We need 720 a year of the fitting that ends a drone's removable rotor arm and plugs it into the hull. From the joint face inward it enters a 32 mm bore, 46 mm deep with an O-ring in its wall, carries a radial key 3 mm thick and 8 mm long at 12 mm, and holds a connector's carrier, 29 mm across and 4 mm thick, at 41 to 45 mm. From 4 mm outward it joins the arm, a tube of 35 mm outside and 33 mm inside. A 4 mm rivet locks the two, through a 4.1 mm hole in the tube's underside, 31 mm outward of the joint face. A collar with an M42 × 1.5 thread and a 35.4 mm bore slides over from the hull's end of the arm and, tightened by hand, pulls the joint shut with about 600 N. The joint sees 24 N·m at full thrust, leads pass through the middle, and the key may point up or down, by the rotor's direction.

The collar can't hold 24 N·m by clamping alone, so a long close fit has to. The spigot is 31.88 mm across and 45 mm long, in 7075 turned in two chuckings. Hard anodising takes some of the 0.12 mm of play and resists wear from repeated plugging.

A flange 39.8 mm across and 4 mm thick meets the hull's face. It passes the collar's thread, about 40.4 mm inside, and still gives the collar's shoulder a ring to press on outside the tube.

The bore is 28 mm for the leads but narrows to 25 mm from the key's region through the flange. That gives the pressed key 3.4 mm of wall instead of 1.9. The inner end is bored to 29.2 mm, 4 mm deep, as the carrier's seat.

On the arm's side, 35 mm at 32.7 mm diameter is bonded into the tube. A 4.1 mm hole crosses both walls, so one part suits both directions: the locking rivet always enters from below and uses whichever hole is there.

CAD program (OpenSCAD, mm):

```openscad
// Arm spigot, along z from its inner end: the joint face is at z = 45, the arm lies toward +z and the key toward +x.
//
// FACE_R and the first value of SPIGOT_RIVET are radii from the drone's axis.

$fn = 96;

TUBE_D = 35;
TUBE_WALL = 1;
FACE_R = 378;
SPIGOT_D = 32;
SPIGOT_L = 45;
SPIGOT_PLAY = 0.12;  // the anodising takes 0.05 of the play
SPIGOT_BORE = 28;
SPIGOT_LAP = 35;
LAND_BORE = 25;  // thick wall round the key
LAND_L = 17;
FLANGE_D = 39.8;
FLANGE_T = 4;
GLUE_GAP = 0.3;
KEY_D = 3;
KEY_BACK = 12;
SPIGOT_RIVET = [409, 4];
RIVET_PLAY = 0.1;
CARRIER_T = 4;
CARRIER_SEAT = 29.2;
SPIGOT_R = FACE_R - SPIGOT_L;

// A body of revolution about z, from [diameter, z] corners.
module turned(profile) {
    rotate_extrude()
        polygon([for (p = profile) [p[0] / 2, p[1]]]);
}

SPIGOT_FIT = SPIGOT_D - SPIGOT_PLAY;
SPIGOT_GLUED = TUBE_D - 2 * TUBE_WALL - GLUE_GAP;
SPIGOT_END = SPIGOT_L + FLANGE_T + SPIGOT_LAP;
SPIGOT_OUTSIDE = [
    [SPIGOT_FIT - 1, 0],
    [SPIGOT_FIT, 1.8],
    [SPIGOT_FIT, SPIGOT_L],
    [FLANGE_D, SPIGOT_L],
    [FLANGE_D, SPIGOT_L + FLANGE_T],
    [SPIGOT_GLUED, SPIGOT_L + FLANGE_T],
    [SPIGOT_GLUED, SPIGOT_END - 1],
    [SPIGOT_GLUED - 1.2, SPIGOT_END]
];
SPIGOT_INSIDE = [
    [SPIGOT_BORE + 1, SPIGOT_END],
    [SPIGOT_BORE, SPIGOT_END - 0.5],
    [SPIGOT_BORE, SPIGOT_L + FLANGE_T],
    [LAND_BORE, SPIGOT_L + FLANGE_T],
    [LAND_BORE, SPIGOT_L - LAND_L],
    [SPIGOT_BORE, SPIGOT_L - LAND_L],
    [SPIGOT_BORE, CARRIER_T],
    [CARRIER_SEAT, CARRIER_T],
    [CARRIER_SEAT, 0]
];

difference() {
    turned(concat(SPIGOT_OUTSIDE, SPIGOT_INSIDE));
    translate([SPIGOT_D / 2 - 5, 0, SPIGOT_L - KEY_BACK])
        rotate([0, 90, 0])
            cylinder(d = KEY_D, h = 5);
    // through both walls: the rivet takes one or the other, by the arm's hand
    translate([0, 0, SPIGOT_RIVET[0] - SPIGOT_R])
        rotate([0, 90, 0])
            cylinder(d = SPIGOT_RIVET[1] + RIVET_PLAY, h = FLANGE_D, center = true);
}
```
